Along each track of a small field robot run a sheet skirt and, above it, a round guard rail. Five of these parts a side carry both from the track's outer plate.

Interfaces, from the lower of two M5 threads in the plate:
- the second thread is 45 mm above it;
- the skirt, 1.9 mm sheet, hangs parallel to the plate with a 20 mm gap, and has holes opposite both threads;
- the rail is a 10 mm rod, parallel to the plate and level. Its axis is 96 mm above the datum and 10 mm from the plate;
- at some positions a screw head begins 24 mm below the datum.

The rail is pushed in from one end, and must then be locked against sliding. A hand may pull it outward with 100 N at one support. Mud and washing are normal. Yearly need: 200.

The 20 mm gap is a stock bar size, so the part is simply a length of 12 by 20 mm flat bar in 6061, sawn to 124 mm. Nothing needs milling; all features are drilled in a jig.

Two 5.5 mm holes run through the 20 mm depth. One long screw in each clamps skirt, hanger and plate together. The bar ends 14 mm below the lower hole, 10 mm short of the screw head beneath.

The rail passes through a 10.3 mm cross hole, with 4.85 mm of metal on either side. An M5 thread from the top end meets it, so a set screw locks the rod.

A pull of 100 N acts 51 mm above the upper screw: 5.1 N m. The section left beside that hole, 6.5 by 20 mm, sees 12 MPa. Tumbling takes off the saw burrs.

The part in build123d (millimetres):

```python
"""Skirt hanger. z is the height above the ground; the lower M5 thread in the plate, the brief's datum, is at z = 80."""

from math import radians, sin, tan
from build123d import *

CLEAR = {3: 3.4, 4: 4.5, 5: 5.5, 6: 6.6, 8: 9}
HANGER_SECTION = (12, 20)
HANGER_Z = (66, 190)
HANGER_SCREWS = (80, 125)
RAIL_HOLE = 10.3
RAIL_Z = 176


def outline(*points):
    """A face through corners (x, y) or (x, y, radius)."""
    spots, ends, edges = [Vector(p[0], p[1]) for p in points], [], []
    for k, p in enumerate(points):
        here, r = spots[k], p[2] if len(p) > 2 else 0
        a, b = (spots[k - 1] - here).normalized(), (spots[(k + 1) % len(spots)] - here).normalized()
        half = radians(a.get_angle(b)) / 2
        ends.append((here + a * (r / tan(half)), here + (a + b).normalized() * (r / sin(half) - r), here + b * (r / tan(half))) if r else (here, None, here))
    for (first, middle, last), following in zip(ends, ends[1:] + ends[:1]):
        if middle is not None:
            edges.append(Edge.make_three_point_arc(first, middle, last))
        if (following[0] - last).length > 1e-6:
            edges.append(Edge.make_line(last, following[0]))
    face = Face(Wire(edges))
    return face if face.normal_at().Z > 0 else -face


def panel(xs, ys, r=0):
    return outline((xs[0], ys[0], r), (xs[1], ys[0], r), (xs[1], ys[1], r), (xs[0], ys[1], r))


def facing(point, way, x_dir=None):
    return Location(Plane(point, x_dir or ((0, 1, 0) if abs(Vector(way).X) > 0.9 else (1, 0, 0)), way))


def drill(places, d, depth):
    with Locations(*places):
        Cylinder(d / 2, depth, align=(Align.CENTER, Align.CENTER, Align.MAX), mode=Mode.SUBTRACT)


def block(xs, ys, zs, r=0, mode=Mode.ADD):
    extrude(Pos(0, 0, zs[0]) * panel(xs, ys, r), zs[1] - zs[0], dir=(0, 0, 1), mode=mode)


def span(size):
    return (-size / 2, size / 2)


UP = (0, 0, 1)
REARWARD = (1, 0, 0)
RIGHT = (0, 1, 0)

x, y = HANGER_SECTION
with BuildPart() as part:
    block(span(x), span(y), HANGER_Z)
    drill([facing((0, y / 2, z), RIGHT) for z in HANGER_SCREWS], CLEAR[5], y)
    drill([facing((x / 2, 0, RAIL_Z), REARWARD)], RAIL_HOLE, x)
    drill([facing((0, 0, HANGER_Z[1]), UP)], 5, HANGER_Z[1] - RAIL_Z)

result = part.part
```
